Three servos move the tail surfaces of our aircraft, each lying flat inside a thin panel. I need one frame that holds any of them in an opening in the panel's 1.2 mm skin.

Datum: the output axis, and the plane in which the arm swings. The servo's case starts 3.5 mm from that plane and is 24 deep. It reaches 6 mm to one side of the axis and 18 to the other, and is 8 thick. Its lugs are 2 thick, stand out 6 at each end, and lie 10.5 to 16.5 from the arm's plane. The lead leaves at the case's foot. The arm is 14 long and works a rod outside the skin.

A flat 1 mm cover closes the bay flush with the skin. The servo must come out from outside. At the frame's thin edge the panel leaves about 9 mm from its outer face to the far skin.

The servo stalls at 0.55 N m, which is 39 N at the rod. 300 a year.

The panel's depth rules this part: 9 mm at the thin edge, for a servo 8 mm thick under a 1 mm cover. I make the frame 7.8 mm deep and cut the servo's pocket right through. The case can then stand out a little at the back, where the panel is thicker.

The servo drops in from outside with 0.25 mm of play. Its lugs rest on ledges 6 mm below the outer face, and the cover shuts it in, so the servo needs no screws of its own. The rod's 39 N passes from the case into the pocket's end walls. It also rocks the case, for it pulls 14 mm from the axis: 0.55 N m, or 23 N at each end of the 24 mm case. The thin cover alone would bend under that, and the play would leave the control surface loose. So a bead of silicone must fill the gap along the end walls. It bears the 23 N at about 0.2 MPa, and peels off when the servo comes out.

The outside is 43.5 x 39 mm with 3 mm corners, and is glued into the skin. A 1.2 mm rim round a recess 1 mm deep brings the cover flush. Four 1.76 mm holes in the corners take 2.2 mm tapping screws. The arm has its own opening, and a notch at the foot lets the lead out.

Sintered PA12 makes these stepped pockets without a tool.

The model, in FreeCAD:

```python
"""Tail servo frame.

Its outer face lies on z = 0, and z points into the panel. The arm swings in x = 0, and the output axis runs along x at z = 5.05.
"""

import FreeCAD as App
import Part
from FreeCAD import Vector


class Servo:
    def __init__(self, length, thick, height, way, frame):
        self.length = length
        self.thick = thick
        self.height = height
        self.way = way  # 1: the case lies ahead of the output, -1: behind it
        self.frame = frame  # depth of its frame


TAIL_SERVO = Servo(24, 8, 24, -1, 7.8)
SERVO_END = 6
SERVO_NOSE = 3.5
SERVO_LUG = 6
SERVO_PLAY = 0.25
COVER_T = 1
FRAME_RIM = 1.2


def block(x0, x1, y0, y1, z0, z1):
    return Part.makeBox(abs(x1 - x0), abs(y1 - y0), abs(z1 - z0), Vector(min(x0, x1), min(y0, y1), min(z0, z1)))


def rounded_block(x0, x1, y0, y1, z0, z1, radius):
    """A block with rounded upright edges."""
    box = block(x0, x1, y0, y1, z0, z1)
    upright = [e for e in box.Edges if abs(e.Vertexes[0].Z - e.Vertexes[1].Z) > 1e-6]
    return box.makeFillet(radius, upright)


def frame_extent(servo):
    """x and y from and to of a servo frame, about the servo's arm."""
    near, far = SERVO_END + SERVO_LUG + 1.5, servo.length - SERVO_END + SERVO_LUG + 1.5
    return (-SERVO_NOSE - servo.height - 7, 9), ((-near, far) if servo.way > 0 else (-far, near))


def servo_z(servo):
    return COVER_T + 0.05 + servo.thick / 2


def cover_holes(servo):
    (x0, x1), (y0, y1) = frame_extent(servo)
    return [(x, y) for x in (x0 + 4, x1 - 4) for y in (y0 + 4, y1 - 4)]


def servo_span(servo):
    return sorted((-servo.way * SERVO_END, servo.way * (servo.length - SERVO_END)))


servo = TAIL_SERVO

(x0, x1), (y0, y1) = frame_extent(servo)
a, b = servo_span(servo)
foot, play = -SERVO_NOSE - servo.height, SERVO_PLAY

part = rounded_block(x0, x1, y0, y1, 0, servo.frame, 3)
part = part.cut(rounded_block(x0 + FRAME_RIM, x1 - FRAME_RIM, y0 + FRAME_RIM, y1 - FRAME_RIM, 0, COVER_T, 3 - FRAME_RIM))
for pocket in [block(foot - play, play - SERVO_NOSE, a - play, b + play, 0, servo.frame), block(-SERVO_NOSE, 2, -9, 9, 0, servo.frame),
               block(-SERVO_NOSE - 13 - play, play - SERVO_NOSE - 7, a - SERVO_LUG - play, b + SERVO_LUG + play, 0, servo_z(servo) + 1),
               block(x0, foot, (a + b) / 2 - 4, (a + b) / 2 + 4, 3, servo.frame)]:  # case, arm, lugs, lead
    part = part.cut(pocket)
for x, y in cover_holes(servo):
    part = part.cut(Part.makeCylinder(0.88, servo.frame + 2, Vector(x, y, -1)))

result = part.removeSplitter()
Part.show(result)
```
